A small valve inside the inlet of a grease gun is held shut by a spring, and this part holds the spring's other end. It is fitted through the hose connection, whose bore narrows to 10.5 mm and ends at a shoulder. From that shoulder as zero, an M8 x 1 thread runs inward for 9.5 mm. The spring, 5.4 mm outside and 3.6 mm inside, needs a flat seat at 8 mm and pushes with 27 to 34 N. On the outer side the hose end may come within 4.1 mm of the shoulder. All the grease has to pass this part, at up to 517 bar, and the tightest opening just after it is 6.4 mm². Order quantity is 10,000 a year.

The load is only the spring's, since pressure acts on both ends. Free-cutting steel 11SMnPb30, turned from round bar, does the job, and it stays bare because it lives in grease.

One 3 mm hexagon hole, broached right through, serves as both key socket and grease way. Its area is 0.866 × 3² = 7.8 mm², more than the opening after it. Over its corners it measures 3.46 mm, so the spring with its 3.6 mm bore still stands on solid metal.

A 10 mm head, 2 mm thick, stops on the shoulder. That puts the spring's seat at 8 mm without any setting, and leaves 2.1 mm to the hose end. A 2 mm relief behind the head lets the thread finish before it.

The part in CadQuery (millimetres):

```python
"""Spring retainer. z = 0 is the head's outer face and z runs inward, so the shoulder that the brief counts from is at z = 2."""

import math

import cadquery as cq

M8_FINE = (8, 1)
RELIEF_W, RELIEF_DEEP = 2, 0.8  # thread relief, in pitches
RETAINER_L, RETAINER_HEAD_D, RETAINER_HEAD, RETAINER_KEY = 10, 10, 2, 3
RETAINER_OUT = [(RETAINER_HEAD_D, 0), (RETAINER_HEAD_D, RETAINER_HEAD), (M8_FINE[0], RETAINER_HEAD), (M8_FINE[0], RETAINER_L - 0.6), (M8_FINE[0] - 1.2, RETAINER_L)]


def turn(outline):
    """Revolves a turned outline about z."""
    points = [(0, outline[0][1]), *[(d / 2, z) for d, z in outline], (0, outline[-1][1])]
    return cq.Workplane("XZ").polyline(points).close().revolve(360, (0, 0), (0, 1))


def flat_bar(across_flats, length):
    """A length of hexagon bar with a corner toward x."""
    return cq.Workplane("XY").polygon(6, across_flats / math.cos(math.pi / 6)).extrude(length)


def groove(d, deep, z, width):
    return (
        cq.Workplane("XY", origin=(0, 0, z))
        .circle(d / 2 + 0.1)
        .circle(d / 2 - deep)
        .extrude(width)
    )


def relief(thread, shoulder, side):
    """A thread's relief groove, above (1) or below (-1) its shoulder."""
    return groove(thread[0], RELIEF_DEEP * thread[1], shoulder, side * RELIEF_W * thread[1])


retainer = (
    turn(RETAINER_OUT)
    .cut(relief(M8_FINE, RETAINER_HEAD, 1))
    .cut(flat_bar(RETAINER_KEY, RETAINER_L))  # takes the key, and passes the grease
)

result = retainer
```
